Rear door of a dive housing, through which the user reads the camera's screen. Datum on the camera's axis: x forward, z up, mm.

- The case's mouth is 65×47, corners 4.5, at x −12. Its sealing shoulder, at x −10.5, extends 2.4 outside the mouth. Its flange stands 3.7 outside the mouth, from x −12 to −7.5.
- The door carries a gasket 5.9 high, 3.3 wide over its beads, squeezed to 4.5.
- Hinge: 2 mm pin, knurled to 2.3 at one end, at x −10.7, z −30.5, pressed in from one side. The case's lugs, 7 wide with radius 2.6, stand at y ±20.
- A latch hook pulls forward with 70 N by a round lip, 1.6 across, at x −18.3, z 29.8. It has openings 17.9 wide at y 0 and 8.4 wide at y ±17.6, under a roof at z 32.
- Two foam pads, 4 thick, press on the camera's back at x −14, squeezed by about 30%.
- Water: 0.3 MPa from behind, salt.
- Quantity: 200,000 yearly.

The user looks through it, so it is clear polycarbonate, injection moulded and gated at the rim.

Water sets the plate. Over about 67 × 49 mm with freely turning edges, 3 mm sees 36 MPa, against a yield of about 60; 2 mm would see 81. The inner face lies 2.8 mm behind the camera, which squeezes the pads by 30%.

The gasket's groove is 2.8 wide and 2.7 deep, so the beads grip its walls by 0.25 a side. A lip 1.8 thick reaches 4 mm into the mouth. It backs the gasket and stiffens the rim. The rim itself stops 0.3 short of the case and meets it under water.

Three ledges spread the hook's pull across the top edge, and a groove in each keeps the lip from lifting. At the bottom, two knuckles 16 wide are forked round the lugs with 0.2 play a side. Their 2.1 holes let the pin slide in and grip its knurled end.

CAD program (FreeCAD, mm):

```python
"""Door."""

from math import atan, cos, degrees, radians, sin, tan
import FreeCAD as App
import Part
from FreeCAD import Vector

DRAFT, FINE_DRAFT = 1, 0.5
PLAY = 0.2  # between moulded faces that move
ROOM_W, ROOM_H, ROOM_R = 65, 47, 4.5  # width
FLANGE = 3.7
MOUTH_X = -12
DOOR_BACK, DOOR_RIM, DOOR_T = -19.8, MOUTH_X - 0.3, 3
LIP_IN, LIP_OUT, LIP_X, GROOVE_OUT, GROOVE_X = -2.2, -0.4, -8, 2.4, -15  # the lip backs the gasket and keeps the door flat
HINGE_X, HINGE_Z, KNUCKLE_R = -10.7, -30.5, 2.6
HINGE_Y = 20
KNUCKLE_W = 16
HINGE_LUG_T = 7
PIN_GRIP = 2.1
HINGE_PIN_L = 56
HOOK_PIN_X, HOOK_PIN_Z, LATCH_TILT = 12, 29.5, 2.5
CATCH = (-30.3, -1)
CATCH_R = 0.8
BAR_W = 48
WINDOW_W = 17.9
WING_LANE_Y, WING_LANE_W, LEDGE_PLAY = 17.6, 8.4, 0.8  # three ledges hold the door flat
LANES = [(-WING_LANE_Y, WING_LANE_W), (0, WINDOW_W), (WING_LANE_Y, WING_LANE_W)]
LEDGE_TOP = 31.8
LEDGE_FRONT = -13.8


def outline(x, offset):
    """The room's outline, grown by offset."""
    cy, cz, r = ROOM_W / 2 - ROOM_R, ROOM_H / 2 - ROOM_R, ROOM_R + offset
    corners = []
    for i, (y, z) in enumerate([(cy, cz), (-cy, cz), (-cy, -cz), (cy, -cz)]):
        angles = [radians(90 * i + a) for a in (0, 45, 90)]
        corners.append([Vector(x, y + r * cos(a), z + r * sin(a)) for a in angles])
    edges = []
    for i, corner in enumerate(corners):
        edges.append(Part.Arc(*corner).toShape())
        edges.append(Part.LineSegment(corner[2], corners[(i + 1) % 4][0]).toShape())
    return Part.Wire(edges)


def drafted(x, offset, length, taper):
    """The outline made solid from x along X, narrowing by taper."""
    inset = abs(length) * tan(radians(taper))
    return Part.makeLoft([outline(x, offset), outline(x + length, offset - inset)], True, True)


def blade(side, y, thickness):
    """A side view made solid at y, thinning by the fine draft towards the door's back."""
    x0, x1 = DOOR_BACK - 1, 1
    half0, half1 = (thickness / 2 + (x - HINGE_X) * tan(radians(FINE_DRAFT)) for x in (x0, x1))
    wedge = Part.Face(Part.makePolygon([
        Vector(x0, -half0, -50),
        Vector(x1, -half1, -50),
        Vector(x1, half1, -50),
        Vector(x0, half0, -50),
        Vector(x0, -half0, -50),
    ])).extrude(Vector(0, 0, 100))
    solid = side.translated(Vector(0, -thickness, 0)).extrude(Vector(0, 2 * thickness, 0))
    return solid.common(wedge).translated(Vector(0, y, 0))


def cross_pin(x, z, d, length):
    return Part.makeCylinder(d / 2, length, Vector(x, -length / 2, z), Vector(0, 1, 0))


def in_case(x, z):
    """A point of the latch, as (x, z) of the body."""
    p = LATCH.multVec(Vector(x, 0, z))
    return p.x, p.z


LATCH = App.Placement(Vector(HOOK_PIN_X, 0, HOOK_PIN_Z), App.Rotation(Vector(0, 1, 0), LATCH_TILT))
CATCH_X, CATCH_Z = in_case(*CATCH)
LEDGE_X = CATCH_X - 0.08  # the lip lies at the bottom of the ledge's wider groove


def tangent_arc(edge, end):
    """An arc that carries on smoothly from an edge to the point end."""
    start = edge.valueAt(edge.LastParameter)
    tangent = edge.tangentAt(edge.LastParameter)
    length = (end - start).Length
    chord = (end - start) * (1 / length)
    middle = start + (tangent + chord) * (length / (2 * (1 + tangent.dot(chord))))
    return Part.Arc(start, middle, end).toShape()


def knuckle_side():
    """Side view of a door knuckle, which curls under the body's flange."""
    root = -ROOM_H / 2 - FLANGE

    def nose(angle):
        return Vector(
            HINGE_X + KNUCKLE_R * cos(radians(angle)),
            0,
            HINGE_Z + KNUCKLE_R * sin(radians(angle)),
        )

    curl = Part.Arc(nose(90), nose(-10), nose(-110)).toShape()
    hollow = tangent_arc(curl, Vector(DOOR_BACK + DOOR_T + 0.4, 0, root - 1.2))
    heel_end = Vector(DOOR_BACK + 1.6, 0, root + 0.9)
    heel = tangent_arc(hollow, heel_end)
    top = Part.makePolygon([
        heel_end,
        Vector(DOOR_RIM, 0, root + 0.9),
        Vector(DOOR_RIM, 0, root - 0.6),
        nose(90),
    ])
    return Part.Face(Part.Wire([curl, hollow, heel] + top.Edges))


def knuckle_slot(y):
    """The room for a hinge lug; it leaves a web behind the lug."""
    web, root = HINGE_X - KNUCKLE_R - PLAY, -ROOM_H / 2 - FLANGE
    side = Part.Face(Part.makePolygon([
        Vector(0, 0, root),
        Vector(DOOR_RIM, 0, root),
        Vector(web, 0, root - 1.5),
        Vector(web, 0, HINGE_Z),
        Vector(DOOR_BACK, 0, HINGE_Z - 0.2),
        Vector(DOOR_BACK, 0, HINGE_Z - 5),
        Vector(0, 0, HINGE_Z - 5),
        Vector(0, 0, root),
    ]))
    return blade(side, y, HINGE_LUG_T + 2 * PLAY)


# Door plate, with a bevel of 1.6 across the back and 2.9 along the drafted sides
bevel_h = 2.9 * cos(radians(DRAFT))
bevel_in = 1.6 + 2.9 * sin(radians(DRAFT))
side_h = DOOR_RIM - DOOR_BACK - bevel_h
door = drafted(DOOR_RIM, FLANGE, -side_h, DRAFT)
door = door.fuse(
    drafted(
        DOOR_RIM - side_h,
        FLANGE - side_h * tan(radians(DRAFT)),
        -bevel_h,
        degrees(atan(bevel_in / bevel_h)),
    )
)

# Gasket groove, lip and the tray for the pads
groove_depth = Vector(DOOR_RIM - GROOVE_X, 0, 0)
groove = Part.Face(outline(GROOVE_X, GROOVE_OUT)).extrude(groove_depth)
groove = groove.cut(Part.Face(outline(GROOVE_X, LIP_OUT)).extrude(groove_depth))
lip = drafted(DOOR_RIM, LIP_OUT, LIP_X - DOOR_RIM, FINE_DRAFT)
tray = drafted(LIP_X, LIP_IN, DOOR_BACK + DOOR_T - LIP_X, DRAFT)
tray_floor = min(tray.Faces, key=lambda f: f.CenterOfMass.x)
tray = tray.makeFillet(0.8, tray_floor.Edges)
door = door.cut(groove).fuse(lip).cut(tray)

# Ledges, each with a groove for the hook's lip
ledge_h = LEDGE_TOP - ROOM_H / 2 - GROOVE_OUT - 0.1
for y, width in LANES:
    sections = []
    for x in (LEDGE_FRONT, LEDGE_X):
        inset = (LEDGE_FRONT - x) * tan(radians(DRAFT))
        half = width / 2 - LEDGE_PLAY - inset
        bottom, top = LEDGE_TOP - ledge_h + inset, LEDGE_TOP - inset
        sections.append(Part.makePolygon([
            Vector(x, y - half, bottom),
            Vector(x, y + half, bottom),
            Vector(x, y + half, top),
            Vector(x, y - half, top),
            Vector(x, y - half, bottom),
        ]))
    ledge = Part.makeLoft(sections, True, True)
    ledge_back = min(ledge.Faces, key=lambda f: f.CenterOfMass.x)
    top_edge = max(ledge_back.Edges, key=lambda e: e.CenterOfMass.z)
    door = door.fuse(ledge.makeFillet(0.8, [top_edge]))
door = door.cut(cross_pin(LEDGE_X, CATCH_Z, 2 * CATCH_R + PLAY, BAR_W))

# Knuckles
for y in (-HINGE_Y, HINGE_Y):
    door = door.fuse(blade(knuckle_side(), y, KNUCKLE_W).cut(knuckle_slot(y)))
door = door.cut(cross_pin(HINGE_X, HINGE_Z, PIN_GRIP, 2 * HINGE_PIN_L))

result = door.removeSplitter()
Part.show(result)
```
